In a toy robot's leg, this link runs inside the thigh and keeps the lower leg upright while the thigh swings 14° each way.

Requirements, measured from the upper pin with y toward the robot's back and z up:
- ABS pins of 5.6 mm at (0, 0) and (0, −50), parallel. Both turn slowly in the link and are greased.
- Room along each pin: 6.7 mm.
- Hip trunnion: 16 mm across, centred at (−13.5, −1.5).
- The thigh's back wall would meet a straight link: halfway down, its inside is only 13.2 mm behind the line from hip to knee, while the pins lie 13.5 behind that line.
- Halfway down, two ribs in the thigh leave a gap of 6.15 mm for the link, from y = −10.4 to −4.25 when the thigh is upright.
- Load: 7 N push or pull, when the robot's whole weight rests on one end of one foot.
- The same piece should serve both legs; 400,000 a year.

Two pins turn in this link for the toy's whole life, so it is moulded in acetal, which slides well on the ABS pins and needs no bushes.

A straight bar would run into the thigh's back wall. The bar therefore bows 7 mm forward between the eyes, passing behind the trunnion. It is 4.8 mm wide, which leaves 1.35 mm in the 6.15 mm gap for its shift as the thigh swings.

The bow turns the 7 N into bending: 7 × 7 = 49 N·mm on a section 4.8 wide and 5.9 thick gives 49 / 22.7 = 2.2 MPa, little for acetal.

The eyes are 8.8 mm across with 5.8 mm holes, so 0.2 mm of play and 1.5 mm of wall. Chamfers of 0.4 mm at both ends help them find their pins. The thickness of 5.9 mm leaves 0.8 mm along the pin.

Both faces are alike, so one tool, parted in the middle, serves left and right.

The model, in build123d:

```python
"""Leg rod."""

from functools import cache
from build123d import *

LEAD_IN = 0.4
ROD_PIN_D = 5.6
ROD_EYE_D = 8.8
ROD_BAR = 4.8
ROD_FROM, ROD_TO, ROD_PLAY = -6.5, -0.6, 0.2
ROD_PATH = [(0, 0), (-2.4, -7.8), (-7, -18), (-7, -33), (-3, -42), (0, -50)]


def turned(points, origin, axis, radial):
    """A solid of revolution from a half outline of (radius, height)."""
    origin, axis, radial = Vector(origin), Vector(axis), Vector(radial)
    return Solid.revolve(Face(Wire.make_polygon([origin + radial * r + axis * h for r, h in points])), 360, Axis(origin, axis))


@cache
def make_leg_rod():
    """Origin in the upper eye, X toward the robot's back, Y up, Z along the pins."""
    half = (ROD_TO - ROD_FROM) / 2
    with BuildPart() as link:
        with BuildSketch():
            with BuildLine() as middle:
                FilletPolyline(*ROD_PATH, radius=12)
            SlotArc(middle.wire(), ROD_BAR)
            with Locations(ROD_PATH[0], ROD_PATH[-1]):
                Circle(ROD_EYE_D / 2)
        extrude(amount=half, both=True)
        add([Pos(*s) * shaft_hole(-half, half, ROD_PIN_D + ROD_PLAY, LEAD_IN, LEAD_IN) for s in (ROD_PATH[0], ROD_PATH[-1])], mode=Mode.SUBTRACT)
    return link.part


def shaft_hole(z0, z1, d, wide=0.2, deep=0.3):
    return turned([(0, z0), (d / 2 + wide, z0), (d / 2, z0 + deep), (d / 2, z1 - deep), (d / 2 + wide, z1), (0, z1)], (0, 0, 0), (0, 0, 1), (1, 0, 0))


result = make_leg_rod()
```
